- Terminal of a 24 V solenoid coil, one of three that a cable plug to EN 175301-803 form A grips.
- Datum: the outer face of the coil's moulded terminal block.
- Above it, the plug's spring contacts need a tab 6.3 mm wide and 0.8 mm thick, standing 11 mm proud.
- Below it, the coil's steel can lies 6.5 mm down. The two live tabs stand over slots in the can, clear of the steel, and each has a winding lead soldered along its lowest 2 mm. The third, the earth tab, is soldered to the can.
- Must stay put in the moulding when the plug is pulled off.
- Carries 1.1 A at most.
- 12,000 a year.

Flat, soldered at one end and gripped at the other: that calls for brass strip, here C260, 0.8 mm thick and tinned. At 12,000 a year a small press tool pays, and it pierces and blanks the piece in one stroke.

The blade is 17.5 mm long, 11 mm for the plug and 6.5 mm in the moulding. Two 1 mm chamfers at the tip's corners lead its width into the plug's slot. Across its thickness, the contact's own flared mouth guides it.

A 2 mm hole, centred 3.2 mm from the foot, fills with moulding compound and keys the blade against being pulled out. Its lower edge is 2.2 mm up, which keeps it clear of the soldered lead. Beside the hole 4.3 × 0.8 = 3.4 mm² of brass remains, so 1.1 A is only 0.3 A/mm².

The model, in CadQuery:

```python
"""Blade. y = 0 is its foot, 6.5 mm below the terminal block's outer face; +Y points to the tip."""

import cadquery as cq

CAN_D = 45
BLOCK_TOP = 29
BLADE_W = 6.3
BLADE_T = 0.8
BLADE_OUT = 11
BLADE_L = BLOCK_TOP + BLADE_OUT - CAN_D / 2
BLADE_LEAD = 1
BLADE_KEY = (2, 3.2)

result = (
    cq.Workplane("XY")
    .box(BLADE_W, BLADE_L, BLADE_T, centered=(True, False, False))
    .edges("|Z and >Y")
    .chamfer(BLADE_LEAD)
    .moveTo(0, BLADE_KEY[1])
    .circle(BLADE_KEY[0] / 2)
    .cutThruAll()
)
```
